Needed: the fixed counter-plate of a servo motor's holding brake, 10,000 a year.
- A friction disc with a track from 66 to 86 mm across is pressed against it with 492 N and loads it with up to 7.5 N m.
- It is held at 30°, 150° and 270° on a 95 mm circle by M4 countersunk screws, which pass through 10 mm spacers into the magnet body. That body is 106 mm across.
- A splined hub with 54 mm tips turns inside it.
- On the side of the screw heads lies the stator's wiring. A connector there, 20 mm wide, starts 45 mm from the axis at 90° and reaches back as far as the friction disc's near face.
- The brake is assembled by hand, and a plate turned to the wrong screw holes must not foul the connector.

A flat ring does the job, so I blank it from S235, grind both faces and plate it with nickel. It follows the magnet body at 106 mm outside, and its 56 mm bore clears the hub.

The connector needs a notch. I make it 24 mm wide and start it 44 mm from the axis, which leaves 2 mm at each side and 1 mm below. The friction track ends at 43 mm, so it keeps its full support. There are three notches, one between each pair of screws. Whichever holes the fitter picks, one of them faces the connector.

At 3.8 mm the plate takes the countersinks, 2.25 mm deep, with 1.5 mm of metal left under them. The heads lie flush and stay out of the wiring.

The part in FreeCAD (millimetres):

```python
"""Brake plate. z = 0 is the side of the screw heads."""

import math
import FreeCAD as App
import Part
from FreeCAD import Vector

CLEARANCE = {2.5: 2.9, 3: 3.4, 4: 4.5, 5: 5.5}
BRAKE_D = 106
BRAKE_PCD = 95
BRAKE_MOUNT_TURN = 90
PLATE_T = 3.8
PLATE_BORE = 56
PLATE_SINK_D = 9
PLATE_NOTCH_W = 24
PLATE_NOTCH_Y = 44
SPACER_TURN = 30

Z = Vector(0, 0, 1)


def polar(d, turn):
    """The point on a circle of diameter d."""
    return d / 2 * math.cos(math.radians(turn)), d / 2 * math.sin(math.radians(turn))


def ring_of(d, count, turn=0):
    return [polar(d, turn + 360 * k / count) for k in range(count)]


SPACER_HOLES = ring_of(BRAKE_PCD, 3, SPACER_TURN)


def plate_body():
    """Whichever way it is put on, one of its three notches clears the stator's socket."""
    # The seam of the disc lies in the first notch, so the rim stays whole
    body = Part.makeCylinder(BRAKE_D / 2, PLATE_T).rotated(Vector(), Z, BRAKE_MOUNT_TURN)
    notch = Part.makeBox(PLATE_NOTCH_W, PLATE_NOTCH_W, PLATE_T, Vector(PLATE_NOTCH_Y, -PLATE_NOTCH_W / 2, 0))
    for k in range(3):
        body = body.cut(notch.rotated(Vector(), Z, BRAKE_MOUNT_TURN + 120 * k))
    # The upright edges are the corners of the notches, inside and at the rim
    body = body.makeFillet(2, [e for e in body.Edges if e.BoundBox.ZLength > PLATE_T / 2])
    return body.cut(Part.makeCylinder(PLATE_BORE / 2, PLATE_T))


plate = plate_body()
hole_r = CLEARANCE[4] / 2
sink_r = PLATE_SINK_D / 2
for x, y in SPACER_HOLES:
    plate = plate.cut(Part.makeCylinder(hole_r, PLATE_T, Vector(x, y, 0)))
    # A 90 degree countersink is as deep as it is wide on each side
    plate = plate.cut(Part.makeCone(sink_r, hole_r, sink_r - hole_r, Vector(x, y, 0)))

result = plate
Part.show(result)
```
